- Needed: 4,000 a year of the inner face of a centrifuge's lid. It covers the lid's ribbed hollow and presses on the chamber's gasket.
- Datum: rotor axis; z = 0 at the shut lid's lower edge; y to the rear.
- Lid inside: radius 120.5 mm; rear extension 95 mm wide, to y 137.5. A fixed hinge knuckle, 60 mm wide, starts at y 121.5.
- Six lid bosses for 2.2 mm screws: radius 114.5, faces at z 4, at 0, ±45, ±135 and 180° from the x axis.
- A ring in the lid, 52 mm across inside, ends at z 24 round a 34 mm window.
- Gasket lip: radius 104, free height z 2.5, to be bent 0.8 mm.
- Tube caps spin up to z 10 within 30 mm radius.
- Lock striker, already fitted: 2 mm blade at x 50, from y -94 to -109. Its screw heads hang to z 4.5 at radius 104.
- Shutting force up to 50 N; blood, daily 70 % ethanol.

Two heights set the shape. The gasket needs a flat track at z 2.5 - 0.8 = 1.7, but spinning caps reach z 10, so a flat disc would be struck. The face therefore keeps a level track from 97 to 107 mm radius, then rises to a crown at z 22, 12 mm above the caps.

The wall is 2 mm. Over the track its back lies at z 3.7, 0.8 mm under the striker's screw heads; at the crown it lies at z 24 and meets the lid's ring. A 37 mm hole leaves the window free.

A 3 mm slot passes the striker with 0.5 mm on each side. It runs out through the edge, because the blade comes within 1 mm of the liner's rim there. Inward it stops short of the gasket lip.

Injection-moulded ABS forms the dish, slot and six sunken screw seats in one shot. Each seat rises to its boss at z 4, with a 1.3 mm floor under the screw head. The outline stays 0.3 mm inside the lid. Repeated ethanol wiping has to be tested.

The part in CadQuery (millimetres):

```python
"""Lid liner. The brief's z = 0, the shut lid's lower edge, lies at z = LID_Z here."""

from math import cos, radians, sin, tan
import cadquery as cq

WALL = 2.5
RIM_R = 123
LID_Z = 158.5
HINGE_Y = 128
KNUCKLE_R = 6.5
KNUCKLE_W = 60
TAB_W, TAB_Z, HEEL = 100, 171.7, 12
LINER_T, LINER_R, SEAL_Z, SEAL_R, DISH_R, CROWN_R, CROWN_Z = 2, 120.2, 160.2, 107, 97, 38, 180.5
LINER_SCREW_R, LINER_SCREW_ANGLES, LINER_SEAT_Z, LINER_BOSS_Z = 114.5, (-45, 0, 45, 135, 180, 225), 161.2, 162.5
PORT_HOLE_R = 19
STRIKER_X = 50
STRIKER_Y = -104.7
STRIKER_T = 2
SCALLOPS = [(STRIKER_X - 9, STRIKER_Y + 5.5), (STRIKER_X + 7, STRIKER_Y + 10.5)]


def polar(r, angles):
    return [(r * cos(radians(a)), r * sin(radians(a))) for a in angles]


LINER_SCREWS = polar(LINER_SCREW_R, LINER_SCREW_ANGLES)


def pegs(places, z, d, height, draft=1):
    """Bosses or cored holes, d across at z, that widen by their draft up or down from there."""
    cone = cq.Solid.makeCone(
        d / 2,
        d / 2 + abs(height) * tan(radians(draft)),
        abs(height),
        cq.Vector(0, 0, 0),
        cq.Vector(0, 0, 1 if height > 0 else -1),
    )
    return (
        cq.Workplane("XY", origin=(0, 0, z))
        .pushPoints(places)
        .eachpoint(lambda loc: cone.moved(loc), True)
    )


def block(width, y0, y1, z0, z1, draft=1, x=0):
    """A box that narrows by its draft from z0 toward z1."""
    return (
        cq.Workplane("XY", origin=(x, (y0 + y1) / 2, z0))
        .rect(width, y1 - y0)
        .extrude(z1 - z0, taper=draft)
    )


def dish(lift):
    """All that lies under the liner's dished face, lifted by so much."""
    return (
        cq.Workplane("XZ")
        .moveTo(0, LID_Z - 5)
        .lineTo(150, LID_Z - 5)
        .lineTo(150, LID_Z + lift)
        .lineTo(SEAL_R + 2 + lift * 0.4, LID_Z + lift)
        .lineTo(SEAL_R + lift * 0.4, SEAL_Z + lift)
        .lineTo(DISH_R + lift * 0.3, SEAL_Z + lift)
        .threePointArc((70 + lift * 0.3, 174 + lift), (CROWN_R, CROWN_Z + lift))
        .lineTo(0, CROWN_Z + lift)
        .close()
        .revolve(360, (0, 0, 0), (0, 1, 0))
    )


liner = (
    pegs([(0, 0)], LID_Z, 2 * LINER_R, 30, -8)
    .union(block(TAB_W - 2 * WALL - 0.6, 90, HINGE_Y + HEEL - WALL - 0.3, LID_Z, LID_Z + 5, 2))
    .intersect(dish(LINER_T))
    .union(pegs(LINER_SCREWS, LINER_BOSS_Z, 8.4, -3, 5))
    .union(pegs(SCALLOPS, SEAL_Z + LINER_T, 9, -2.5, 35))
    .cut(dish(0))
    .cut(pegs(SCALLOPS, SEAL_Z, 6.5, -2, 35))
    .cut(pegs(LINER_SCREWS, LINER_SEAT_Z, 5.8, -4))
    .cut(pegs(LINER_SCREWS, LINER_BOSS_Z, 2.6, -3))
    .cut(pegs([(0, 0)], CROWN_Z + LINER_T, 2 * PORT_HOLE_R - 1, -4))
    .cut(block(KNUCKLE_W + 1, HINGE_Y - KNUCKLE_R - 0.6, 145, LID_Z, TAB_Z))
    .cut(block(STRIKER_T + 1, -RIM_R, STRIKER_Y + 11.2, LID_Z, TAB_Z, x=STRIKER_X))
)

result = liner
```
